- Thumb lock for snips, worked from either face; 500,000 a year.
- Datum: pivot, snips shut; x toward the handle ends, z from mid-thickness.
- Upper handle, both faces: rail y = 1.5 to 3.8, top z = ±3.2, ending at x = 34.3. Groove behind it, floor z = ±1.6, x = 21 to 33, closed at both ends. Notches 0.6 mm deep in the rail side's y = 1.5 face, at x = 19 and 23.5, z below 0. Ahead of x = 21 a web, z = 0 to 3.2, reaches down to about y = 0.2.
- Lower handle: mirrored rails at negative y, ending at x = 25.8 in 35 degree slants; floor beside them z = ±1.6. Ahead of x = 21 its web, z = 0 to -3.2, reaches up to about y = -0.2. It must swing away freely when unlocked.
- Room: y = ±7.5 between the handles. A 9.2 mm spring stands at x = 40.3.
- Locked, the handles part with 13 N near x = 25, or 127 N if pulled. Thumb: 30 N against either end.
- It stays on the upper handle for good, clicks at both ends, and gives way if the snips are shut while it is forward.

One acetal moulding does all of this, because acetal slides well and can spring over a catch once. It is an H: a plate on each face, joined by a bridge 2.7 x 4.2 mm.

Catches 7.5 mm long hook 0.5 mm behind the upper rails. They leave 4.5 mm of travel in the groove. Their 30 degree ramps let the button be pressed on. At the front stop they bear on about 1 mm², 30 MPa at 30 N. A 127 N pull may spread the plates; to be tested.

Bolts on the lower side reach in to z = ±1.75. Back, they stand 2.2 mm clear of the lower rails; forward, they overlap them by 2.3 mm. Their 35 degree ends meet the rails' slants, so closing the snips pushes the button back.

A leaf, 1 mm thick at its root, runs forward from the bridge and carries the 0.65 mm tooth. The pads, 12.8 mm across, are dished; their undersides at z = ±5 clear the spring.

The part in FreeCAD (millimetres):

```python
"""Button."""

import math

import FreeCAD as App
import Part
from FreeCAD import Vector

DRAFT = 1
RAIL_Y, RAIL_W, RAIL_Z, GROOVE_Z = 1.5, 2.3, 3.2, 1.6
GROOVE_FROM = 21
GROOVE_TO = 33
SHORT_RAIL_TO = 25.8
PAD_X, PAD_R, PAD_Z = 34, 6.4, 7.4
DISH_R, DISH_STEP, DISH_DEPTH = 5.1, 0.4, 1
PLATE_Z, PLATE_W, PLATE_TIP, PLATE_CORNER, PLATE_R = 5.2, 6.1, 20.3, 27, 3
TRAVEL, SLIDE_PLAY, CATCH_PLAY = 4.5, 0.15, 0.05
PLATE_UNDER, PAD_UNDER = RAIL_Z + SLIDE_PLAY, 5
PLATE_SLOPE, NOSE_LIFT = 8, 0.4  # lead the short rails in between the plates
BRIDGE_Y, BRIDGE_FROM, BRIDGE_TO, BRIDGE_R = RAIL_Y - SLIDE_PLAY, 29.5, 33.7, 0.4
HEEL_TO = 36  # the plates bear on the long rails to behind the middle of the pads
BARB, BARB_LAND, BARB_RAMP = 0.5, 0.6, 30  # of the catches behind the long rails
CATCH_Y, CATCH_Z = RAIL_Y + RAIL_W + CATCH_PLAY, RAIL_Z - BARB
BOLT_GRIP, BOLT_TO, BOLT_LEAD = 2.3, 32.8, 0.8  # the bolts hook the short rails, and bear the thumb on the floor beside them
BOLT_FROM, BOLT_Z = SHORT_RAIL_TO - BOLT_GRIP + TRAVEL, GROOVE_Z + SLIDE_PLAY
CAM = 35
RAIL_LEAD = 0.4
FINGER_T, FINGER_TIP_T, FINGER_Z, FINGER_GAP = 1, 0.8, 2.5, 0.35  # detent spring; its tip passes under the handle's web
DETENT_X, DETENT_H, DETENT_RAMP = 23.5, 0.55, 35  # its tooth drops into a notch at each end of the travel


def slope(degrees):
    return math.tan(math.radians(degrees))


def polygon(points):
    return Part.makePolygon([*points, points[0]])


def outline(corners, inset, z):
    """A closed wire around counterclockwise corners (x, y) or (x, y, radius), moved inward by the inset."""
    up = Vector(0, 0, 1)
    points = [Vector(x, y, z) for x, y, *_ in corners]
    stops = []
    for i, (_, _, *radius) in enumerate(corners):
        a = (points[i] - points[i - 1]).normalize()
        b = (points[(i + 1) % len(points)] - points[i]).normalize()
        bend = 1 + a.dot(b)
        corner = points[i] + (up.cross(a) + up.cross(b)) * (inset / bend)
        if radius:
            turn = a.cross(b).z
            r = math.copysign(radius[0], turn) - inset  # negative in a hollow corner
            start = corner - a * (r * turn / bend)
            end = corner + b * (r * turn / bend)
            center = start + up.cross(a) * r
            middle = center + (corner - center).normalize() * abs(r)
            stops.append((start, middle, end))
        else:
            stops.append((corner,))
    edges = []
    for i, stop in enumerate(stops):
        edges.append(Part.LineSegment(stops[i - 1][-1], stop[0]).toShape())
        if len(stop) == 3:
            edges.append(Part.Arc(*stop).toShape())
    return Part.Wire(edges)


def drafted(corners, start, end, draft):
    """A bar along X with (y, z) corners at its start, narrowing toward its end."""
    length = end - start
    bar = Part.makeLoft([outline(corners, 0, 0), outline(corners, abs(length) * slope(draft), length)], True, True)
    bar.Placement = App.Placement(Vector(start, 0, 0), App.Rotation(Vector(1, 1, 1), 120))
    return bar


def round_top(solid, radius):
    top = max(solid.Faces, key=lambda f: f.CenterOfMass.z)
    return solid.makeFillet(radius, top.Edges)


def button_gap(reach=20):
    """The room between the button's plates: it clears the rails in front and the spring behind."""
    wide, nose = PAD_R + 2, GROOVE_FROM + 2
    sections = []
    for x, lift in ((BRIDGE_FROM - reach, NOSE_LIFT), (GROOVE_FROM, NOSE_LIFT), (nose, 0), (BRIDGE_FROM, 0), (GROOVE_TO, 0)):
        z = PLATE_UNDER + lift + slope(DRAFT / 2) * abs(BRIDGE_FROM - x)
        side = [(wide, z), (-RAIL_Y - 1, z), (-wide, z + (wide - RAIL_Y - 1) * slope(PLATE_SLOPE))]
        around = side + [(y, -z) for y, z in reversed(side)]
        sections.append(polygon([Vector(x, y, z) for y, z in around]))
    w = wide + 0.5
    rear = drafted(
        [(-w, -PAD_UNDER), (w, -PAD_UNDER), (w, PAD_UNDER), (-w, PAD_UNDER)],
        GROOVE_TO,
        GROOVE_TO + reach,
        -DRAFT / 2,
    )
    return Part.makeLoft(sections, True, True).fuse(rear)


def button_runners():
    """What stands between the plates: bridge, heel, catch and bolt, drafted both ways from the bridge's front."""
    top = PAD_UNDER + 0.5

    def runner(corners, end):
        return drafted(corners, BRIDGE_FROM, end, DRAFT / 2)

    bridge = [
        (-BRIDGE_Y, -top),
        (BRIDGE_Y, -top),
        (BRIDGE_Y, PLATE_UNDER, BRIDGE_R),
        (BRIDGE_Y + 1, PLATE_UNDER),
        (BRIDGE_Y + 1, top),
        (-BRIDGE_Y - 1, top),
        (-BRIDGE_Y - 1, PLATE_UNDER),
        (-BRIDGE_Y, PLATE_UNDER, BRIDGE_R),
    ]
    heel = [(RAIL_Y, PLATE_UNDER), (CATCH_Y, PLATE_UNDER), (CATCH_Y, top), (RAIL_Y, top)]
    land = CATCH_Y + BARB_LAND
    catch = [(CATCH_Y, CATCH_Z), (land, CATCH_Z), (land + 1.5, CATCH_Z + 1.5 * slope(BARB_RAMP)), (CATCH_Y, top)]
    bolt = [(-CATCH_Y, BOLT_Z), (-CATCH_Y, top), (-PLATE_W, top), (-PLATE_W, BOLT_Z + BOLT_LEAD), (BOLT_LEAD - PLATE_W, BOLT_Z)]

    behind_cam = Part.makeBox(20, 40, 40, Vector(0, -20, -20))
    behind_cam.rotate(Vector(0, 0, 0), Vector(0, 0, 1), CAM)
    behind_cam.translate(Vector(BOLT_FROM, -CATCH_Y - RAIL_LEAD, 0))
    return (
        runner(bolt, BOLT_FROM)
        .common(behind_cam)
        .fuse(runner(catch, GROOVE_FROM + TRAVEL))
        .fuse(runner(bridge, BRIDGE_TO))
        .fuse(runner(heel, HEEL_TO))
        .fuse(runner(catch, GROOVE_TO))
        .fuse(runner(bolt, BOLT_TO))
    )


def finger_face():
    """The finger's side toward the upper handle, from its root over the tooth to its tip."""
    face, crest = RAIL_Y - 0.1, RAIL_Y + DETENT_H
    flank = (crest - face) / slope(DETENT_RAMP)
    return [(BRIDGE_FROM, BRIDGE_Y), (DETENT_X + flank, face), (DETENT_X, crest), (DETENT_X - flank, face)]


def detent_finger():
    """A tapered leaf that runs forward from the bridge."""
    (tip, face), clear = finger_face()[-1], GROOVE_FROM + TRAVEL + FINGER_GAP
    side = [(BRIDGE_FROM, FINGER_Z), (clear, -FINGER_GAP), (tip, -FINGER_GAP - 0.05), (tip, 0.1 - FINGER_Z), (BRIDGE_FROM, -FINGER_Z)]
    leaf = [*finger_face(), (tip, face - FINGER_TIP_T), (BRIDGE_FROM, BRIDGE_Y - FINGER_T)]
    side = Part.Face(polygon([Vector(x, 0, z) for x, z in side])).extrude(Vector(0, CATCH_Y, 0))
    leaf = Part.Face(polygon([Vector(x, y, -FINGER_Z) for x, y in leaf])).extrude(Vector(0, 0, 2 * FINGER_Z))
    return leaf.common(side)


channel = button_gap().cut(button_runners())

# the plate's outline at the middle, wider by the draft than at its top
spread = PLATE_Z * slope(DRAFT)
corners = [
    (PLATE_TIP, 0, PLATE_R),
    (PLATE_CORNER, -PLATE_W, PLATE_R),
    (PAD_X, -PLATE_W),
    (PAD_X, PLATE_W),
    (PLATE_CORNER, PLATE_W, PLATE_R),
]
plate = Part.makeLoft([outline(corners, -spread, 0), outline(corners, 0, PLATE_Z)], True, True)
plate = round_top(plate, 0.5)

# dished thumb pad with a rim
dish_rise = DISH_DEPTH - DISH_STEP
dish_radius = (DISH_R**2 + dish_rise**2) / (2 * dish_rise)
dish_angle = math.atan(dish_rise / DISH_R)  # from the middle to halfway up the dish
profile = [
    Vector(x, 0, z)
    for x, z in (
        (PAD_X, PAD_Z - DISH_DEPTH),
        (PAD_X, RAIL_Z),
        (PAD_X + PAD_R, RAIL_Z),
        (PAD_X + PAD_R - 0.1, PAD_Z),
        (PAD_X + DISH_R + 0.3, PAD_Z),
        (PAD_X + DISH_R, PAD_Z - DISH_STEP),
    )
]
dish = Part.Arc(
    profile[-1],
    Vector(PAD_X + dish_radius * math.sin(dish_angle), 0, PAD_Z - DISH_DEPTH + dish_radius * (1 - math.cos(dish_angle))),
    profile[0],
)
edges = [Part.LineSegment(a, b).toShape() for a, b in zip(profile, profile[1:])]
pad = Part.Face(Part.Wire([*edges, dish.toShape()])).revolve(Vector(PAD_X, 0, 0), Vector(0, 0, 1), 360)
pad = round_top(pad, 0.5)

half = plate.fuse(pad).cut(channel).removeSplitter()
button = half.fuse(half.mirror(Vector(0, 0, 0), Vector(0, 0, 1))).fuse(detent_finger()).removeSplitter()

result = button
Part.show(result)
```
